Between a belt pulley and a strain wave gear in a robot's wrist runs a short shaft, at up to 3,580 rpm and 1.4 N m. Along it, from its inner end, sit a ball bearing of 8 mm bore (0 to 5 mm), the wave generator's 8 mm hub (5 to 16.5), a bearing of 10 mm bore (18.5 to 24.5), a lip seal for 10 mm (25 to 28) and the pulley, bore 8 (29 to 40). Both hubs are slotted for keys 2 × 2 × 8, and a set screw in the pulley bears on its key and holds it endwise. The belt pulls sideways with about 140 N, grease lies inside the seal and welding dust outside. Plan for 400 a year.

Bearings, hubs and a running lip all want true diameters, so I turn the shaft from 42CrMo4 and grind it all over. The seal's land is also hardened, because dust at the lip would groove soft steel.

It is 40 mm long. The inner 16.5 mm is 8.006 across, a light press for bearing and generator. A collar 13 across and 2 wide fills the space between generator and second bearing and locates both. The next 10.5 mm is 10.006 for bearing and seal, and ends in a short cone that opens the lip. The pulley's seat is 7.99, so the pulley slides on.

A grinding wheel leaves a radius of up to about 0.3 in a square corner, which can hold a hub or a bearing off its shoulder, a sharp-edged hub by the whole 0.3. So each of the three seats, at both faces of the collar and behind the pulley, has a relief groove at its shoulder, 0.6 mm wide and 0.2 deep. The pulley's key seat begins 1 mm from the shoulder: a groove 1 mm wide would touch it, and this one leaves 0.4 mm between them.

Two key seats are cut 1.2 mm deep. The key carries 1,400 / 4 = 350 N on a flank of 1.07 × 6 mm, which is 55 MPa.

The part in CadQuery (millimetres):

```python
"""J5 input shaft. It lies along Z, with its inner end at z = 28 and the pulley's end at z = 68."""

import cadquery as cq

LEAD_IN = 0.5
SMALL_PRESS = 0.006
RELIEF_W, RELIEF_DEPTH = 0.6, 0.2  # a groove at each ground seat's shoulder, where the wheel runs out; it stays clear of the pulley's key seat

WRIST_SMALL = {"teeth": 24, "pitch": 3, "bore": 8, "width": 10, "screw": 3}
HUB_KEYS = {14: (5, 9), 8: (2, 4.8)}
PULLEY_Y = 57
PILOT_BEARING = (8, 16, 5)
INPUT_BEARING = (10, 22, 6)
PILOT_BEARING_Y = 28
INPUT_BEARING_Y = 46.5
INPUT_COLLAR = 13
INPUT_COLLAR_Y = 44.5
SHAFT_BEARING = (8, 22, 7)
SHAFT_Y = (11, 68)
KEY_W, KEY_TOP, KEY_L = *HUB_KEYS[SHAFT_BEARING[0]], 8
INPUT_KEY_SEATS = [INPUT_COLLAR_Y - KEY_L / 2 - 2, PULLEY_Y + WRIST_SMALL["width"] / 2]  # the middle of each seat along Z

EDGE_BREAK = 0.3
pilot_r = (PILOT_BEARING[0] + SMALL_PRESS) / 2
collar_r = INPUT_COLLAR / 2
land_r = (INPUT_BEARING[0] + SMALL_PRESS) / 2
pulley_r = (WRIST_SMALL["bore"] - 0.01) / 2

# The land of the seal is hardened and ground; a cone opens the lip, and the pulley's seat follows.
profile = [
    (0, PILOT_BEARING_Y),
    (pilot_r - EDGE_BREAK, PILOT_BEARING_Y),
    (pilot_r, PILOT_BEARING_Y + EDGE_BREAK),
    (pilot_r, INPUT_COLLAR_Y),
    (collar_r - EDGE_BREAK, INPUT_COLLAR_Y),
    (collar_r, INPUT_COLLAR_Y + EDGE_BREAK),
    (collar_r, INPUT_BEARING_Y - EDGE_BREAK),
    (collar_r - EDGE_BREAK, INPUT_BEARING_Y),
    (land_r, INPUT_BEARING_Y),
    (land_r, PULLEY_Y - 1.2),
    (land_r - LEAD_IN, PULLEY_Y),
    (pulley_r, PULLEY_Y),
    (pulley_r, SHAFT_Y[1] - LEAD_IN),
    (pulley_r - LEAD_IN, SHAFT_Y[1]),
    (0, SHAFT_Y[1]),
]
reliefs = [(pilot_r, INPUT_COLLAR_Y - RELIEF_W), (land_r, INPUT_BEARING_Y), (pulley_r, PULLEY_Y)]  # the seat's radius, and where its groove begins

shaft = cq.Workplane("XZ").polyline(profile).close().revolve(360, (0, 0, 0), (0, 1, 0))

for r, z in reliefs:
    groove = cq.Workplane("XY", origin=(0, 0, z)).circle(r + 1).circle(r - RELIEF_DEPTH).extrude(RELIEF_W)
    shaft = shaft.cut(groove)

key_seats = (
    cq.Workplane("YZ", origin=(KEY_TOP - KEY_W, 0, 0))
    .pushPoints([(0, z) for z in INPUT_KEY_SEATS])
    .slot2D(KEY_L, KEY_W, 90)
    .extrude(KEY_W)
)

result = shaft.cut(key_seats)
```
